Two identical intermediate gears pass a motor's torque along a robot's wrist, in line between a 72-tooth wheel and a 36-tooth pinion, all module 2 with 20° flanks and teeth lying 6 to 24 mm from a flat wall. The centres are 124, 104 and 88 mm apart in that order, and each gear turns on a fixed 20 mm pin that offers a 6204 bearing (20 x 47 x 14 mm) its shoulder 8 mm from the wall. The wheel takes 44 N m at its peak, the gears run in oil at up to about 2,250 rpm, tooth flanks cannot be ground, the cover's inside is 31 mm from the wall, and 40 gears are needed a year.

The centres fix the teeth: 124 mm to a 72-tooth wheel leaves 52, and 104 and 88 mm agree. At the wheel's 72 mm radius, 44 N m is 610 N, which gives only about 40 MPa at the root of an 18 mm wide tooth. Both meshes push the gear the same way, so its bearing sees 1.2 kN, little for a 6204.

An idler's teeth are loaded on both flanks in every turn, so I use case-hardened 16MnCr5. The blank is turned, hobbed and hardened, then the bearing's seat is ground.

The bearing sits inside the gear, under the teeth, so the load does not tip it. Its seat is 46.985 mm, tight enough that the turning outer ring cannot creep. A 2 mm lip holds the bearing on the outer side and a circlip on the wall side. The circlip's groove would break out at the gear's face, so a 64 mm hub stands 4 mm proud there to back it. That still leaves 2 mm to the wall.

The part in CadQuery (millimetres):

```python
"""Bend idler. z = 0 is the teeth's face on the wall side, 6 mm from the wall; z points away from the wall."""

import math
import cadquery as cq

PRESS = 0.03
BEND_MODULE = 2
BEND_TEETH = (72, 52, 52, 36)
BEND_GEAR_W = 18
IDLER_BEARING = (20, 47, 14)


def polar(r, angle):
    return r * math.cos(math.radians(angle)), r * math.sin(math.radians(angle))


BACKLASH = 0.04  # of the module

module = BEND_MODULE
teeth = BEND_TEETH[1]
tip = module * (teeth / 2 + 1)

IDLER_BORE = IDLER_BEARING[1] - PRESS / 2
BEND_IDLER = [
    (IDLER_BORE / 2 + 0.6, -4),
    (32, -4),
    (32, 0),
    (tip, 0),
    (tip, BEND_GEAR_W),
    (20.5, BEND_GEAR_W),
    (20.5, 2 + IDLER_BEARING[2]),
    (IDLER_BORE / 2, 2 + IDLER_BEARING[2]),
    (IDLER_BORE / 2, -3.4),
]
IDLER_GROOVE = (49.5, 0.15, 2)

groove_d, groove_low, groove_high = IDLER_GROOVE
groove = (
    cq.Workplane("XY", origin=(0, 0, groove_low))
    .circle(groove_d / 2)
    .extrude(groove_high - groove_low)
)
blank = (
    cq.Workplane("XZ")
    .polyline(BEND_IDLER)
    .close()
    .revolve(360, (0, 0, 0), (0, 1, 0))
    .cut(groove)
)

pitch_r, pressure = module * teeth / 2, math.radians(20)
base_r, root_r, tip_r = pitch_r * math.cos(pressure), pitch_r - 1.25 * module, pitch_r + 1.1 * module


def flank(r, side):
    roll = math.acos(min(base_r / r, 1))
    half_gap = (math.pi * module / 2 + BACKLASH * module) / (2 * pitch_r) - math.tan(pressure) + pressure + math.tan(roll) - roll
    return polar(r, side * math.degrees(half_gap))


radii = [root_r + (tip_r - root_r) * k / 5 for k in range(6)]
rising = [flank(r, 1) for r in radii]
falling = [flank(r, -1) for r in reversed(radii)]

gap = (
    cq.Workplane("XY")
    .moveTo(*rising[0])
    .spline(rising[1:], includeCurrent=True)
    .lineTo(*falling[0])
    .spline(falling[1:], includeCurrent=True)
    .close()
    .extrude(BEND_GEAR_W)
    .val()
)
gaps = (
    cq.Workplane("XY")
    .polarArray(0, 180 / teeth, 360, teeth)
    .eachpoint(lambda loc: gap.moved(loc))
)

result = blank.cut(gaps)
```
